The right flank of the robot's torso has a window, 30 mm wide and 125 mm high, and a 57.6 V power board stands behind it. Close the window from inside, so that fingers and rain stay out.

Round the window the aluminium skin is 2.5 mm thick. On the inside lies a recess, 46 x 155 mm and 6.5 mm deep, centred on the window. Nothing may stand out of the recess. The skin has four 3.4 mm holes, 15 mm to each side of the window's centre and 69.5 mm above and below it. They take 2.9 mm tapping screws, 6.5 mm long, put in from outside.

150 a year, with no tooling.

A plain flat panel does this. It is ABS, which insulates, so a panel pushed in or come loose can't short the board as metal could.

It measures 42 x 151 mm. That overlaps the window by 6 mm at the sides and 13 mm at the ends, where the screws are, and leaves 2 mm all round in the recess.

The thickness comes from the screws: 6.5 mm less 2.5 mm of skin leaves 4 mm of thread, so the sheet is 4 mm and the points end flush. The panel lies 2.5 mm below the recess's rim.

The outline is routed, as ABS melts under a laser and gives off hydrogen cyanide. The router drills the four 2.3 mm pilot holes in the same clamping, so they need no jig and the threads form in clean plastic.

The model, in CadQuery:

```python
"""Window guard. Flat. It lies behind the right flank's window and keeps fingers and rain from the power board.
x is forward and y up, with the window's centre at (-47, 267.5); the face at z = 4 lies against the skin."""

import cadquery as cq

WINDOW_GUARD = (-68, -26, 192, 343)
WINDOW_GUARD_T = 4

x0, x1, z0, z1 = WINDOW_GUARD
width, height = x1 - x0, z1 - z0

guard = (
    cq.Workplane("XY", origin=((x0 + x1) / 2, (z0 + z1) / 2, 0))
    .rect(width, height)
    .extrude(WINDOW_GUARD_T)
    .edges("|Z")
    .fillet(5)
)

# pilot holes for screws that cut their own threads
pilot_holes = (
    cq.Workplane("XY", origin=((x0 + x1) / 2, (z0 + z1) / 2, -1))
    .rarray(width - 2 * 6, height - 2 * 6, 2, 2)
    .circle(2.3 / 2)
    .extrude(WINDOW_GUARD_T + 2)
)

result = guard.cut(pilot_holes)
```
